This part bolts a servo motor to its machine and carries the front bearing. z = 0 is the mounting face, positive into the motor; angles run from +X.

- Machine: 130 square; pilot 110 h7, 6 high; four M8 on a 145 circle from 45°. Oil seal 45 outside, 7 wide, entered from the front; shaft 28 there, 30 from z 1.5.
- Bearing: 62 outside, z 5 to 21. In front of it a circlip turns with the shaft, z 3.5 to 5, out to radius 19.3.
- Frame: face at z 18, spigot 122.96 x 4.5 with an O-ring; M6 threads at (-34.5, 59) and every 90° on. Their screw heads, 10 x 6, must lie below the mounting face.
- Bearing retainer behind: M4 threads on a 74 circle from 22.5°, every 90°, with sealed screws from the front; 3 mm dowel at 67.5°.
- Windings start at z 15, radii 42.5 to 57.

Bearing load is 987 N radial and 198 N axial. Sealing to IP67 applies except at the shaft. 60,000 a year.

At 60,000 a year the shape is die-cast in A380, and only the working faces are cut. A web 4.5 mm thick joins the bearing hub to the rim, with eight ribs on each face; the rear ribs stop at z 12, short of the windings.

The bearing seat is 62.02 and runs from z 5 to 18, so 3 mm of the bearing stands out for the retainer to centre on. Pressure on the seat is only 987 / (62 x 13) = 1.2 MPa. The rabbet for the frame is 123 wide and is turned from the same side as the seat.

Four notches, 6.5 deep, sink the M6 heads by 0.5 mm. They run out through the edge, so the two die halves form them without a slide; their walls have 3° where steel shuts on steel.

The oil seal's seat is 7.5 deep. Behind it a lip of 31 bore leaves 0.5 mm round the shaft and shields the bearing. The M4 holes have spot-faced seats for their sealing washers.

CAD program (CadQuery, mm):

```python
"""Front flange."""

from math import cos, radians, sin, tan
import cadquery as cq

STOCK = 0.6  # on the faces of a die casting that are machined
DRAFT = 1
SHUT_OFF = 3  # draft where one half of a die shuts on the other
LEAD_IN = 0.5
CLEAR = {2.5: 2.9, 3: 3.4, 4: 4.5, 6: 6.6, 8: 9}
DOWEL_D = 3
DOWEL_TIGHT = DOWEL_D - 0.02
DOWEL_DRILL = DOWEL_D - 0.2
FLANGE, FLANGE_T, FLANGE_DIAGONAL, FLANGE_CORNER = 130, 12, 165, 9
PILOT_D, PILOT_H, MOUNT_PCD = 110, 6, 145
RECESS_D, NOSE_D, FRONT_RIB_H, FLANGE_RIBS, RIB_T = 100, 64, 3, 8, 3
SEAL_SEAT_D, SEAL_SEAT_DEPTH = 45, 7.5  # DIN 3760 seat for the optional oil seal, 28 x 45 x 7
LIP_BORE, LIP_T, SEAL_WALL, RELIEF_D, WEB_T, FRONT_HUB_D = 31, 1.5, 3, 56, 4.5, 71
SEAL_Z = SEAL_SEAT_DEPTH - PILOT_H
LIP_Z = SEAL_Z + LIP_T
FRAME_Z = 18
FRAME_D = 128.5
FRAME_FLAT = 64.75
STEP_IN, STEP_TOP, PAD_IN, RIBS_OUT, BOSS_OUT, BOSS_FOOT = 23.5, 62, 27.5, 38, 40, 42
BOLT_AT, NOTCH_W, NOTCH_DEPTH = (-34.5, 59), 12, 6.5
POCKET_FLOOR = 3.5
FLANGE_POCKETS = [((32.5, 59), 6, FRAME_Z + STOCK), ((42.5, 57.5), 6, FLANGE_T), ((-45, 58.5), 4.5, FLANGE_T)]  # place, diameter, mouth
SPIGOT_L = 4.5
RABBET_D = 123
FRONT_BEARING, FRONT_BEARING_Z = (30, 62, 16), 5  # 6206
RETAINER_PCD = 74
RETAINER_ANGLE = 22.5
RETAINER_PIN_ANGLE = 67.5
RETAINER_PIN_DEPTH = 5
RETAINER_BOSS_D, RETAINER_PIN_BOSS_D, RETAINER_SEAT_D, RETAINER_SEAT_Z = 10, 6.5, 8, 4
BEARING_PLAY = 0.02


def polar(r, angle):
    return r * cos(radians(angle)), r * sin(radians(angle))


def circle_of(pcd, count, first=0):
    return [polar(pcd / 2, first + k * 360 / count) for k in range(count)]


def lean(depth, angle=DRAFT):
    return depth * tan(radians(angle))


def level(z):
    return cq.Workplane("XY", origin=(0, 0, z))


def on_each_side(x, y):
    return [(x, y), (-y, x), (-x, -y), (y, -x)]


BOLTS = on_each_side(*BOLT_AT)
MOUNT_HOLES = circle_of(MOUNT_PCD, 4, 45)
RETAINER_HOLES = circle_of(RETAINER_PCD, 4, RETAINER_ANGLE)
RETAINER_PIN = polar(RETAINER_PCD / 2, RETAINER_PIN_ANGLE)


def section(*points):
    """Half section for a revolve, from (radius, z); a third number rounds that corner."""
    outline = [p[:2] for p in points]
    half = cq.Sketch().polygon(outline + outline[:1])
    for p in points:
        if len(p) > 2:
            half = half.reset().vertices(cq.selectors.NearestToPointSelector((p[0], p[1], 0))).fillet(p[2])
    return half.reset()


def revolved(*points):
    """The half section turned about the Z axis."""
    return cq.Workplane("XZ").placeSketch(section(*points)).revolve(360, (0, 0, 0), (0, 1, 0))


def cones(places, z0, z1, r0, r1):
    """A cone at each place, of radius r0 at z0 and r1 at z1."""
    cone = cq.Solid.makeCone(r0, r1, z1 - z0)
    return level(z0).pushPoints(places).eachpoint(lambda at: cone.moved(at), True)


def rabbet(d, face):
    """Outline of the bore that takes a spigot, from its mouth to its floor."""
    floor = face - SPIGOT_L - 0.5
    return [(d / 2 + LEAD_IN, face), (d / 2, face - 0.9), (d / 2, floor), (d / 2 - 1.5, floor)]


def frame_outline(grow=0.0):
    """The round body with a bolt boss and a rib pad on each side."""
    top, root = FRAME_FLAT + grow, FRAME_D / 2 - 18
    boss = [(-BOSS_FOOT, root), (-STEP_IN, root), (-STEP_IN, STEP_TOP), (-PAD_IN, STEP_TOP), (-PAD_IN, top), (-BOSS_OUT, top)]
    pad = [(STEP_IN, root), (RIBS_OUT, root), (RIBS_OUT, top), (PAD_IN, top), (PAD_IN, STEP_TOP), (STEP_IN, STEP_TOP)]
    outline = cq.Sketch().circle(FRAME_D / 2 + grow)
    for shape in (boss, pad):
        for corners in zip(*[on_each_side(*p) for p in shape]):
            outline = outline.polygon([*corners, corners[0]])
    return outline.clean()


def flange_outline():
    return (
        cq.Sketch()
        .rect(FLANGE, FLANGE)
        .circle(FLANGE_DIAGONAL / 2, mode="i")
        .vertices()
        .fillet(FLANGE_CORNER)
        .reset()
    )


def reamed(place, z, d, depth):
    """A blind dowel hole down from z, drilled on past the reamer."""
    hole = level(z).pushPoints([place]).circle(d / 2).extrude(-depth)
    return hole.union(level(z).pushPoints([place]).circle(DOWEL_DRILL / 2).extrude(-depth - 1))


def notch_cores():
    """The four notches that sink the front screws' heads. Their steel runs on past the flange's edge, where the other half shuts on it."""
    places = [cq.Location((x, y, 0), (0, 0, 90 * k)) * cq.Location((0, NOTCH_W / 2, 0)) for k, (x, y) in enumerate(BOLTS)]
    return (
        level(-STOCK)
        .pushPoints(places)
        .slot2D(2 * NOTCH_W + 0.4, NOTCH_W + 0.4, 90)
        .extrude(NOTCH_DEPTH + STOCK, taper=SHUT_OFF)
    )


def front_flange_casting():
    nose, wall, hub = -PILOT_H - STOCK, RABBET_D / 2 - 0.3, FRAME_Z + STOCK
    seat, lip, bore = SEAL_SEAT_D / 2 - STOCK, LIP_BORE / 2 - STOCK, FRONT_BEARING[1] / 2 - STOCK
    seat_floor, rim = SEAL_Z - STOCK, STOCK + LEAD_IN
    casting = level(-STOCK).placeSketch(flange_outline()).extrude(FLANGE_T + STOCK, taper=DRAFT)
    casting = casting.union(
        level(-STOCK).placeSketch(frame_outline(FLANGE / 2 - FRAME_FLAT)).extrude(FRAME_Z + 2 * STOCK, taper=DRAFT)
    )
    # pilot
    casting = casting.union(revolved((0, nose), (PILOT_D / 2 + STOCK, nose), (PILOT_D / 2 + STOCK + 0.2, -STOCK), (0, -STOCK)))
    # recess inside the pilot, with cast chamfers that outlast the facing cut, and the room for the coil ends
    casting = casting.cut(revolved((NOSE_D / 2 - rim, nose), (NOSE_D / 2, nose + rim), (NOSE_D / 2 + 0.4, 0, 1),
                                   (RECESS_D / 2 - 0.4, 0, 1.5), (RECESS_D / 2, nose + rim), (RECESS_D / 2 + rim, nose)))
    casting = casting.union(level(0).circle(FRONT_HUB_D / 2 + 1).extrude(hub))
    casting = casting.cut(revolved((FRONT_HUB_D / 2, hub), (FRONT_HUB_D / 2 + 0.6, WEB_T, 1.5), (wall - 0.3, WEB_T, 1), (wall, hub)))
    # ribs on both faces of the web, and bosses for the retainer's screws and dowel
    casting = casting.union(
        cq.Workplane("YX", origin=(0, 0, 1))
        .polarArray((NOSE_D + RECESS_D) / 4, 0, 360, FLANGE_RIBS)
        .rect((RECESS_D - NOSE_D) / 2 + 2, RIB_T)
        .extrude(1 + FRONT_RIB_H, taper=3 * DRAFT)
    )
    casting = casting.union(
        level(WEB_T - 1)
        .polarArray((FRONT_HUB_D + RABBET_D) / 4, 0, 360, FLANGE_RIBS)
        .rect((RABBET_D - FRONT_HUB_D) / 2 + 2, RIB_T + 0.5)
        .extrude(FLANGE_T - WEB_T + 1, taper=2 * DRAFT)
    )
    casting = casting.union(cones(RETAINER_HOLES, WEB_T - 1, hub, RETAINER_BOSS_D / 2 + 1.2, RETAINER_BOSS_D / 2 - 0.3))
    casting = casting.union(
        cones([RETAINER_PIN], WEB_T - 1, hub, RETAINER_PIN_BOSS_D / 2 + lean(hub - WEB_T, 1.5 * DRAFT), RETAINER_PIN_BOSS_D / 2)
    )
    # cored seats and holes
    casting = casting.cut(revolved(
        (0, nose), (seat, nose), (seat - 0.2, seat_floor), (lip, seat_floor), (lip - 0.1, SEAL_Z + LIP_T / 2), (lip, LIP_Z + STOCK),
        (seat + SEAL_WALL - 0.3, LIP_Z + STOCK), (seat + SEAL_WALL, seat_floor, 0.6), (RELIEF_D / 2 - STOCK - 0.3, seat_floor, 0.6),
        (RELIEF_D / 2 - STOCK, FRONT_BEARING_Z + STOCK), (bore - 0.4, FRONT_BEARING_Z + STOCK), (bore, hub), (0, hub)))
    casting = casting.cut(notch_cores())
    for place, d, mouth in FLANGE_POCKETS:  # core out the pads and corners from behind
        casting = casting.cut(
            cones(on_each_side(*place), POCKET_FLOOR, mouth, d / 2 - lean(mouth - POCKET_FLOOR, 3 * DRAFT), d / 2)
        )
    casting = casting.cut(cones(MOUNT_HOLES, -STOCK, FLANGE_T, CLEAR[8] / 2, CLEAR[8] / 2 + lean(FLANGE_T, 2 * DRAFT)))
    for holes, d, z0, z1 in ((BOLTS, CLEAR[6], NOTCH_DEPTH, FRAME_Z + STOCK), (RETAINER_HOLES, CLEAR[4], 0, hub)):
        casting = casting.cut(cones(holes, z0, z1, d / 2 - 0.3 - lean(z1 - z0, 1.2), d / 2 - 0.3))
    return casting


FLANGE_FACE = [(PILOT_D / 2 - LEAD_IN, -PILOT_H), (PILOT_D / 2 - 0.01, LEAD_IN - PILOT_H), (PILOT_D / 2 - 0.01, 0), (FLANGE_DIAGONAL / 2 + 1, 0)]
SEAL_SEAT = [(SEAL_SEAT_D / 2 + LEAD_IN, -PILOT_H), (SEAL_SEAT_D / 2, 2 * LEAD_IN - PILOT_H), (SEAL_SEAT_D / 2, SEAL_Z), (LIP_BORE / 2 - 1.5, SEAL_Z)]
FRONT_SEAT = [(RETAINER_PCD / 2 + RETAINER_BOSS_D / 2 + 1, FRAME_Z), (FRONT_BEARING[1] / 2 + LEAD_IN, FRAME_Z), ((FRONT_BEARING[1] + BEARING_PLAY) / 2, FRAME_Z - LEAD_IN),
              ((FRONT_BEARING[1] + BEARING_PLAY) / 2, FRONT_BEARING_Z), (RELIEF_D / 2, FRONT_BEARING_Z), (RELIEF_D / 2, LIP_Z), (LIP_BORE / 2, LIP_Z), (LIP_BORE / 2, SEAL_Z - 1.5)]
RABBET = rabbet(RABBET_D, FRAME_Z)

out, clear = FLANGE_DIAGONAL / 2 + 1, FRAME_Z + 2
flange = front_flange_casting()
# mounting face, pilot and seal seat
flange = flange.cut(revolved((0, -PILOT_H - 2), (0, SEAL_SEAT[-1][1]), *SEAL_SEAT[::-1], *FLANGE_FACE, (out, -PILOT_H - 2)))
# joint face, rabbet and bearing seat
flange = flange.cut(revolved((out, FRAME_Z), *RABBET, (RABBET[-1][0], FRAME_Z), *FRONT_SEAT, (0, FRONT_SEAT[-1][1]), (0, clear), (out, clear)))
for holes, size in ((BOLTS, 6), (RETAINER_HOLES, 4)):
    flange = flange.cut(level(0).pushPoints(holes).circle(CLEAR[size] / 2).extrude(2 * FRAME_Z, both=True))
flange = flange.cut(level(RETAINER_SEAT_Z).pushPoints(RETAINER_HOLES).circle(RETAINER_SEAT_D / 2).extrude(-PILOT_H))
flange = flange.cut(reamed(RETAINER_PIN, FRAME_Z, DOWEL_TIGHT, RETAINER_PIN_DEPTH))

result = flange
```
